This is a middle gear in a small plastic gearbox: 4:1 on its input side and 2:1 on its output side. It turns loose at 440 rpm on a 2 mm steel axle pin, which itself turns at 110 rpm the same way.

All levels run along the pin from the housing's seam. Both mating gears are PA6, module 0.5, 20°, on a parallel pin 11.25 mm away:
- Driving pinion: 9 teeth, shift +0.4, tip radius 2.9, from −3.05 to 1.3. Crown teeth on the same gear end at −1.95.
- Driven wheel: 30 teeth, shift −0.25, tip radius 7.98, from 3.5 to 5.1. Its hub, 6.8 mm across, begins at about 1.9.

Along the pin there is a housing boss at −1.95 and another gear's ring at 5.45. Torque reaches 11 mN m at stall. The gearbox is greased once for life. We need 200,000 a year.

The ratios fix the teeth: 36 against the nine-tooth pinion and 15 against the 30-tooth wheel. The shifts are −0.4 and +0.25, equal and opposite to the mates', so both pairs run at 11.25 mm.

Acetal slides well on steel and on the PA6 gears, and both sets of teeth come from one mould and stay in line. The wheel lies from −1.3 to 0.6. That clears the crown teeth by 0.65 mm and stays below the driven wheel's hub. The pinion goes on to 5.3, past the whole face of its mate.

At stall the pinion's teeth carry 11/3.75 = 2.9 N on 1.6 mm, about 12 MPa with a form factor of 0.3. Under its roots 2 mm of wall is left round the 2.2 mm bore.

A ring 0.5 mm high takes the thrust, with the gate beside it and below its face. End float is 0.15 mm at each end.

CAD program (CadQuery, mm):

```python
"""First gear."""

import math
import cadquery as cq

RUN = 0.2
PIN_D = 2
PIN_LEAD = 0.3
MODULE, PRESSURE, BACKLASH, ROOT_ROUND = 0.5, 20, 0.1, 0.25
FAST_WHEEL = (36, -0.4, 1.27, 1.25)
SLOW_PINION = (15, 0.25, 1.1, 1.5)
FIRST_Z = (-1.8, -1.3, 0.6, 5.3)
THRUST_D = 4.4
THRUST_H = 0.5


def polar(r, angle):
    return r * math.cos(angle), r * math.sin(angle)


def half_tooth(gear, r):
    """Half the angle that an involute tooth fills at radius r."""
    teeth, shift = gear[:2]
    pressure = math.radians(PRESSURE)
    roll = math.acos(min(MODULE * teeth / 2 * math.cos(pressure) / r, 1))
    at_pitch = (math.pi / 2 + 2 * shift * math.tan(pressure) - BACKLASH / 2 / MODULE) / teeth
    return at_pitch + math.tan(pressure) - pressure - math.tan(roll) + roll


def toothed(gear, z):
    """A spur gear's outline at the level z, one tooth on +X, its roots rounded."""
    teeth, shift, addendum, dedendum = gear
    pitch = MODULE * teeth / 2
    root, tip = pitch + MODULE * (shift - dedendum), pitch + MODULE * (shift + addendum)
    round_end = root + MODULE * ROOT_ROUND
    foot = pitch * math.cos(math.radians(PRESSURE))
    radii = (foot, (foot + tip) / 2, tip)
    step = 2 * math.pi / teeth
    outline = cq.Workplane("XY", origin=(0, 0, z)).moveTo(*polar(foot, -half_tooth(gear, foot)))
    for k in range(teeth):
        up = [polar(r, k * step - half_tooth(gear, r)) for r in radii]
        down = [polar(r, k * step + half_tooth(gear, r)) for r in radii[::-1]]
        near, far = k * step + half_tooth(gear, foot), (k + 1) * step - half_tooth(gear, foot)
        outline = (
            outline.threePointArc(up[1], up[2])
            .lineTo(*down[0])
            .threePointArc(down[1], down[2])
            .lineTo(*polar(round_end, near))
            .threePointArc(polar(root, (near + far) / 2), polar(round_end, far))
            .lineTo(*polar(foot, far))
        )
    return outline.close()


hub, back, face, end = FIRST_Z

wheel = toothed(FAST_WHEEL, back).extrude(face - back)
pinion = toothed(SLOW_PINION, face).extrude(end - face)

# The thrust ring
thrust = (
    cq.Workplane("XY", origin=(0, 0, back))
    .workplane(invert=True)
    .circle(THRUST_D / 2)
    .extrude(THRUST_H, taper=10)
)

# The bore for a 2 mm pin or spindle, with a lead-in at the thrust ring
result = (
    wheel.union(pinion)
    .union(thrust)
    .faces("<Z")
    .workplane(origin=(0, 0, 0))
    .hole(PIN_D + RUN)
    .faces("<Z")
    .edges(cq.selectors.RadiusNthSelector(0))
    .chamfer(PIN_LEAD)
)
```
